- Purpose: closes the equipment bay in the top of a drone's body and continues its outer surface, with a central ridge.
- Datum: stations in mm behind the nose, heights above the chord plane.
- Opening: 123 mm wide, stations 264.5 to 612.5. Its seat slopes from height 57 at station 265 to 14 at station 612.
- Four magnets, 8 × 3 mm, lie flush in the seat 48 mm off centre, at stations 274 and 603.
- A finger notch in the body, 18 mm wide, reaches the seat on the left between stations 392 and 436.
- Plugs and cables within 28 mm of the centreline rise to height 26, from station 578 out past the rear edge.
- Air suction: about 16 N at 25 m/s.
- Opened at every battery change, often with cold or gloved hands.
- Yearly need: 300.

The outer face must match a curved body and weigh little, so the hatch is moulded foam. It parts on its own sloping seat. The rim is 122 mm wide, which leaves 0.5 mm all round at the seat, and it narrows upward at 2°, so the hatch drops in without rubbing.

The inside is cored to a 5.5 mm skin. A solid rim, 9 mm wide at the sides and 18 mm at the ends, rests on the seat and has room for four magnets opposite those in the body. At the rear the core runs out through the rim in the middle, so the cables pass under the ridge without being pinched.

At the finger notch a pocket 28 mm long, 8 mm deep and 12 mm high lets a fingertip hook under the edge. A backing about 4 mm thick stays behind it and keeps the pocket closed toward the bay.

The walls of the core, up to about 20 mm deep, and of the finger pocket lean 2°, so that both hollows widen toward the seat. Upright walls would have no draft to free them from the mould. Over 20 mm the lean comes to 0.7 mm. At the sides the core leans with the rim's outer edge, so the rim stays 9 mm wide all the way up. Where the core runs out at the rear, it is still more than 28 mm wide on each side of the centreline at height 26, so the cables keep their room.

The model, in CadQuery:

```python
"""Hatch."""

import math
import cadquery as cq

ROWS = [(0, 0, 725, 80, 72, 1), (30, 14, 718, 77, 71, 1), (60, 52, 700, 68, 66, 1), (90, 108, 684, 54, 50, 0.8),
        (120, 166, 671, 40, 32, 0.4), (150, 210, 663, 33, 23, 0.1), (172, 230, 660, 31, 21, 0), (310, 311, 682, 27, 18, 0),
        (525, 438, 740, 23, 15, 0), (940, 683, 912, 16, 10, 0), (1028, 735, 952, 14, 9, 0)]
CHORD = (0, 1.25, 5, 10, 20, 30, 40, 55, 70, 85, 100)
WING_TOP = (0, 22, 48, 68, 92, 100, 97, 80, 54, 26, 0)
WING_BOTTOM = (0, 30, 58, 78, 96, 100, 100, 100, 85, 50, 0)
BODY_TOP = (0, 20, 43, 61, 85, 97, 99, 87, 63, 32, 0)
BODY_BOTTOM = (0, 24, 52, 74, 95, 100, 100, 96, 70, 36, 0)
SPINE, SPINE_HALF = (0, 0, 0, 0, 0, 0, 2, 8, 13, 14, 0), 50  # the ridge that runs into the motor fairing
TRAILING_EDGE = 4
BODY_EDGE = 6.2  # each half of the body needs 3 to fill
WASHOUT, WASHOUT_FROM, TWIST_AT = 2, 525, 0.6
SEAM = 172
TIP = 1028
FAIRING = [(26, 560), (33, 600), (36, 640), (33.5, 690), (30, 736)]  # radius, station
TAIL_R = FAIRING[-1][0]
BODY_WALL = 5.5
DRAFT = 2  # degrees, of the rim's edge, of the hollows and of the backing behind the finger's grip
PLY = 3
GLUE = 0.1
HATCH_HALF = 61
HATCH_FRONT = 265
HATCH_REAR = 612
SEAT_FRONT = 57
SEAT_REAR = 14
LEDGE_SIDE = 9
LEDGE_END = 18
NOTCH_FROM = 392
NOTCH_TO = 436
GRIP_L, GRIP_DEEP, GRIP_H = 28, 8, 12  # the fingertip hooks under the hatch's rim here
MAGNET_D, MAGNET_H, MAGNET_X = 8, 3, 48
BOARD_AT = 578
cos = lambda angle: math.cos(math.radians(angle))
tan = lambda angle: math.tan(math.radians(angle))
BODY_HALF = SEAM - PLY
SEAT_SLOPE = math.degrees(math.atan2(SEAT_REAR - SEAT_FRONT, HATCH_REAR - HATCH_FRONT))
MAGNETS = [(side * MAGNET_X, y) for side in (-1, 1) for y in (HATCH_FRONT + LEDGE_END / 2, HATCH_REAR - LEDGE_END / 2)]


def smooth(xs, ys, x):
    """The value at x on a curve through the points, which never overshoots them."""
    rates = [(b - a) / (q - p) for p, q, a, b in zip(xs, xs[1:], ys, ys[1:])]
    slopes = [rates[0], *(2 * a * b / (a + b) if a * b > 0 else 0 for a, b in zip(rates, rates[1:])), rates[-1]]
    k = min(max(sum(p <= x for p in xs) - 1, 0), len(rates) - 1)
    h = xs[k + 1] - xs[k]
    t = (x - xs[k]) / h
    return (1 + 2 * t) * (1 - t) ** 2 * ys[k] + t * (1 - t) ** 2 * h * slopes[k] + t * t * (3 - 2 * t) * ys[k + 1] + t * t * (t - 1) * h * slopes[k + 1]


def row(x):
    spans, *columns = zip((-ROWS[1][0], *ROWS[1][1:]), *ROWS)
    return [smooth(spans, column, abs(x)) for column in columns]


def station(x, share):
    front, rear = row(x)[:2]
    return front + (rear - front) * share


def twist(x, y):
    """How far the washout lifts the chord line."""
    return (y - station(x, TWIST_AT)) * tan(WASHOUT * max(abs(x) - WASHOUT_FROM, 0) / (TIP - WASHOUT_FROM))


def skin(x, y, side):
    """The height of the upper (side 1) or lower (side -1) skin."""
    front, rear, top, bottom, share = row(x)
    u = max((y - front) / (rear - front), 0)
    ordinate = lambda table: smooth([math.sqrt(c / 100) for c in CHORD], table, math.sqrt(u))
    wing, body, height = (WING_TOP, BODY_TOP, top) if side > 0 else (WING_BOTTOM, BODY_BOTTOM, bottom)
    spine = ordinate(SPINE) * cos(90 * min(abs(x) / SPINE_HALF, 1) ** 1.3) ** 2 * (side > 0)
    edge = TRAILING_EDGE + (BODY_EDGE - TRAILING_EDGE) * min(max((WASHOUT_FROM - abs(x)) / (WASHOUT_FROM - SEAM), 0), 1)
    blunt = edge / 2 * max(u / 0.4 - 1.5, 0) ** 2
    return twist(x, y) + side * (height * (ordinate(wing) * (1 - share) + ordinate(body) * share) / 100 + spine + blunt)


def lining(x, y, side, wall=BODY_WALL):
    """The height of the inner face of that skin."""
    across, along = (skin(x + 2, y, side) - skin(x - 2, y, side)) / 4, (skin(x, y + 2, side) - skin(x, y - 2, side)) / 4
    return skin(x, y, side) - side * wall * math.hypot(1, across, along)


def seat(y):
    return SEAT_FRONT + (y - HATCH_FRONT) * tan(SEAT_SLOPE)


def seat_plane(lift=0):
    """The plane of the seat, from its front edge, raised by so much."""
    return cq.Plane(origin=(0, HATCH_FRONT, SEAT_FRONT + lift), xDir=(1, 0, 0), normal=(0, -tan(SEAT_SLOPE), 1))


def hollow(x0, x1, y0, y1, z0, z1):
    """A hollow in the foam, which has this size at its roof (z1) and widens downward, to come off the mould."""
    return (
        cq.Workplane("XY", origin=((x0 + x1) / 2, (y0 + y1) / 2, z0))
        .rect(x1 - x0 + 2 * (z1 - z0) * tan(DRAFT), y1 - y0 + 2 * (z1 - z0) * tan(DRAFT))
        .extrude(z1 - z0, taper=DRAFT)
    )


def drafted(x0, x1, y0, y1, reach=80):
    """A block of foam, thinnest at the chord plane (z = 0), which thickens upward and downward."""
    return (
        cq.Workplane("XY", origin=((x0 + x1) / 2, (y0 + y1) / 2, -reach))
        .rect(x1 - x0 + 2 * reach * tan(DRAFT), y1 - y0 + 2 * reach * tan(DRAFT))
        .extrude(reach, taper=DRAFT)
        .mirror("XY", (0, 0, 0), union=True)
    )


def spline(points):
    return cq.Edge.makeSpline(points, parameters=list(range(len(points))))


def airfoil(x, count=14):
    shares = [((k / count) ** 2, 1 if k > 0 else -1) for k in range(-count, count + 1)]
    points = [cq.Vector(x, station(x, share), skin(x, station(x, share), side)) for share, side in shares]
    return cq.Wire.assembleEdges([spline(points), cq.Edge.makeLine(points[-1], points[0])])


def hollow_section(x, front, rear, wall, count=10):
    stations = [front + (rear - front) * (k / count) ** 1.5 for k in range(count + 1)]
    top, bottom = ([cq.Vector(x, y, lining(x, y, side, wall)) for y in stations] for side in (1, -1))
    return cq.Wire.assembleEdges([
        spline(top),
        cq.Edge.makeLine(top[-1], bottom[-1]),
        spline(bottom[::-1]),
        cq.Edge.makeLine(bottom[0], top[0]),
    ])


def spaced(start, end, count):
    return [start + (end - start) * k / count for k in range(count + 1)]


def body_skin():
    return cq.Workplane(obj=cq.Solid.makeLoft([airfoil(x) for x in spaced(-BODY_HALF, BODY_HALF, 28)]))


def body_lining():
    sections = [hollow_section(x, row(x)[0] + 18, station(x, 0.87), BODY_WALL) for x in spaced(BODY_WALL - BODY_HALF, BODY_HALF - BODY_WALL, 24)]
    return cq.Workplane(obj=cq.Solid.makeLoft(sections))


def on_seat(grow, draft, height=50, ends=0):
    """The hatch's outline, grown all round and by so much more at its ends, drawn upward from its seat; a positive draft narrows it."""
    length = (HATCH_REAR - HATCH_FRONT) / cos(SEAT_SLOPE)
    rims = []
    for z, out in ((0, grow), (height, grow - height * tan(draft))):
        rim = (
            cq.Workplane(seat_plane(z))
            .center(0, length / 2)
            .rect(2 * (HATCH_HALF + out), length + 2 * (out + ends))
            .val()
        )
        rims.append(rim.fillet2D(12 + max(out, -4), rim.Vertices()))
    return cq.Workplane(obj=cq.Solid.makeLoft(rims, True))


def magnet_pockets():
    """Pockets for magnets that are sunk upward from the seat."""
    return (
        cq.Workplane(seat_plane())
        .workplane(offset=-1)
        .pushPoints([(x, (y - HATCH_FRONT) / cos(SEAT_SLOPE)) for x, y in MAGNETS])
        .circle((MAGNET_D + GLUE) / 2)
        .extrude(MAGNET_H + 1)
    )


def hatch():
    """Its core runs out at the rear, over the plugs, and leaves a backing behind the finger's grip."""
    middle = (NOTCH_FROM + NOTCH_TO) / 2
    grip = hollow(HATCH_HALF - GRIP_DEEP, 80, middle - GRIP_L / 2, middle + GRIP_L / 2, seat(middle) - 5, seat(middle) + GRIP_H)
    core = on_seat(-LEDGE_SIDE, DRAFT, ends=LEDGE_SIDE - LEDGE_END).translate((0, 0, -1))  # from just under the seat, for a clean cut
    plan = (
        core
        .union(hollow(-TAIL_R + 2, TAIL_R - 2, BOARD_AT, HATCH_REAR + 8, 0, 50))
        .cut(drafted(HATCH_HALF - GRIP_DEEP - 3, 80, NOTCH_FROM + 4, NOTCH_TO - 4, 100))
    )
    return (
        body_skin()
        .intersect(on_seat(0, DRAFT))
        .cut(body_lining().intersect(plan), clean=False)
        .cut(grip, clean=False)
        .cut(magnet_pockets(), clean=False)
    )


result = hatch()
```
